This is the moving half of the joint that lets a drone's arm fold down 90°. From the joint face and the arm's axis: the 6 mm fold pin lies in the face, 19 mm below the axis, in a fork that leaves 12 mm between two thrust washers. The fixed half meets the face from 9 mm above the axis upward. Folded, a stop face waits 5.5 mm inboard of the pin and reaches 10 mm below it. A 25 mm arm tube starts 10 mm out, with a 2 mm keying hole on top at 41 mm. A latch lever 10 mm wide turns on a 4 mm pin 18 mm out and 19.5 mm up; its 4.8 mm spring stands at 34 mm, its foot 14 mm up. Leads pass through the middle. Lift is 78 N, 306 mm out. Outdoors, wet; 600 a year.

Lift makes 78 N × 0.306 m = 24 N m. With contact at least 28 mm above the pin, the face takes up to 860 N, so it is the end of a head 10 mm thick. Head, tongue, latch lugs and tube sleeve are one piece milled from 6061; 600 a year do not repay a casting tool.

The tongue is 12 mm wide to suit the washers. Its heel runs out to 10 mm from the pin and lands flat on the stop when folded.

The sleeve holds 36 mm of tube in a 25.15 mm bore. It is slit underneath, and two M3 screws through ears pinch it shut. A threaded hole on top takes a dog-point screw into the tube's keying hole.

The lugs leave a 10.2 mm slot for the lever, and a 5.5 mm pocket holds the spring. The leads' 20 mm bore is bevelled at the joint face, where they bend.

CAD program (CadQuery, mm):

```python
"""Fold knuckle."""

import math
import cadquery as cq

CLEAR = {3: 3.4, 4: 4.5}
LEAD_IN = 0.5
TUBE_FIT, END_GAP = 0.15, 0.3  # room for drawn tube to EN 754-7, which may be 0.1 over, and for its sawn end
TUBE_D = 25
SLEEVE_D = 29
HEAD_L = 10
KNUCKLE_L = 46
HEAD_TOP = 15
CABLE_BORE = 20
FOLD_H = -19
FOLD_EYE_R = 5.5
FOLD_PIN_D = 6
KNUCKLE_KEY_X = 41
MOUTH_BREAK = 1.5
KEEL_W, SLIT_W, SLIT_ROOT, EAR_H, EAR_R, EAR_SPOT_D, BLEND_R = 12, 2.5, 3, -16.8, 3.2, 7, 5.2
KNUCKLE_EARS = (21, 42)
LATCH_X = 18
LATCH_H = 19.5
LATCH_PIN_D = 4
LATCH_W = 10
LUGS_W = 17
LUG_R = 4
SPRING_X = 34
SPRING_H = 14
SPRING_SEAT_D = 5.5
SIDE_PLAY = 0.1


def sleeve(start, end, ears):
    """A slit clamping sleeve from the head at start, with an ear for each pinch screw and a flat on top for the latch."""
    r, length, half = SLEEVE_D / 2, end - start, KEEL_W / 2

    def at_blend(edge):
        c = edge.Center()
        return abs(math.hypot(c.y, c.z) - r) < 1e-3 and abs(c.z) > 1

    section = (
        cq.Workplane("YZ", origin=(start, 0, 0))
        .circle(r).extrude(length)
        .moveTo(0, -12.5).rect(KEEL_W, 25).extrude(length)
        .moveTo(0, 12.5).rect(LUGS_W, 25).extrude(length)
        .edges("|X").filter(at_blend).fillet(BLEND_R)
    )
    side = (
        cq.Workplane("XZ")
        .moveTo((start + end) / 2, (HEAD_TOP - r) / 2).rect(length, HEAD_TOP + r).extrude(r, both=True)
        .pushPoints([(x, EAR_H + EAR_R) for x in ears]).slot2D(4 * EAR_R, 2 * EAR_R, 90).extrude(r, both=True)
        .moveTo(start, 0)
        .lineTo(LATCH_X + LUG_R, 0)
        .lineTo(LATCH_X + LUG_R, LATCH_H)
        .tangentArcPoint((LATCH_X, LATCH_H + LUG_R), relative=False)
        .lineTo(start, LATCH_H + LUG_R)
        .close()
        .extrude(r, both=True)
    )
    slit = cq.Workplane("XY").moveTo(end, 0).slot2D(2 * (length - SLIT_ROOT), SLIT_W).extrude(-25)
    screws = [(x, EAR_H) for x in ears]
    return (
        section.intersect(side)
        .cut(slit)
        .cut(cq.Workplane("XZ").pushPoints(screws).circle(3 / 2).extrude(-r))
        .cut(cq.Workplane("XZ").pushPoints(screws).circle(CLEAR[3] / 2).extrude(r))
        .cut(cq.Workplane("XZ").workplane(offset=half).pushPoints(screws).circle(EAR_SPOT_D / 2).extrude(r - half))
    )


def fold_head(x0, x1, low):
    """The square block at the joint face, rounded on top."""
    return (
        cq.Workplane("YZ", origin=(x0, 0, 0))
        .moveTo(0, (low + HEAD_TOP) / 2)
        .rect(SLEEVE_D, HEAD_TOP - low)
        .extrude(x1 - x0)
        .edges("|X and >Z")
        .fillet(5)
    )


def tube_socket(end, floor, face, key_x):
    """The tube's seat, the hole for its key screw, and the leads' bore, whose mouth at the joint face is bevelled."""
    seat_r, r = (TUBE_D + TUBE_FIT) / 2, CABLE_BORE / 2
    bore = (
        cq.Workplane("XY")
        .polyline([
            (end, 0),
            (end, seat_r + LEAD_IN),
            (end - LEAD_IN, seat_r),
            (floor - END_GAP, seat_r),
            (floor - END_GAP, r),
            (face + MOUTH_BREAK, r),
            (face - MOUTH_BREAK, r + 2 * MOUTH_BREAK),
            (face - MOUTH_BREAK, 0),
        ])
        .close()
        .revolve(360, (0, 0, 0), (1, 0, 0))
    )
    key = cq.Workplane("XY").moveTo(key_x, 0).circle(3 / 2).extrude(HEAD_TOP)
    return bore.union(key)


def make_fold_knuckle():
    r, eye = SLEEVE_D / 2, FOLD_EYE_R - 0.3
    tongue = (
        cq.Workplane("XZ")
        .polyline([
            (0, FOLD_H - eye),
            (2, FOLD_H - FOLD_EYE_R),
            (HEAD_L, FOLD_H - FOLD_EYE_R),
            (HEAD_L, 0),
            (0, 0),
        ])  # the heel
        .close()
        .extrude(KEEL_W / 2, both=True)
        .moveTo(0, FOLD_H).circle(eye).extrude(KEEL_W / 2, both=True)
        .edges(cq.selectors.NearestToPointSelector((0, 0, FOLD_H + eye)))
        .fillet(3.2)
    )
    top = cq.Workplane("XY", origin=(0, 0, HEAD_TOP))
    lugs = top.moveTo(HEAD_L / 2, 0).rect(HEAD_L, LUGS_W).extrude(LATCH_H + LUG_R - HEAD_TOP)
    latch_gap = top.moveTo(KNUCKLE_L / 2, 0).rect(KNUCKLE_L, LATCH_W + 2 * SIDE_PLAY).extrude(25 - HEAD_TOP)
    return (
        fold_head(0, HEAD_L, FOLD_H + FOLD_EYE_R + 0.3)
        .union(sleeve(HEAD_L, KNUCKLE_L, KNUCKLE_EARS))
        .union(tongue)
        .union(lugs)
        .cut(latch_gap)
        .cut(tube_socket(KNUCKLE_L, HEAD_L, 0, KNUCKLE_KEY_X))
        .cut(cq.Workplane("XZ").moveTo(0, FOLD_H).circle(FOLD_PIN_D / 2).extrude(r, both=True))
        .cut(cq.Workplane("XZ").moveTo(LATCH_X, LATCH_H).circle(LATCH_PIN_D / 2).extrude(r, both=True))
        .cut(cq.Workplane("XY", origin=(SPRING_X, 0, SPRING_H)).circle(SPRING_SEAT_D / 2).extrude(25 - SPRING_H))
    )


result = make_fold_knuckle()
```
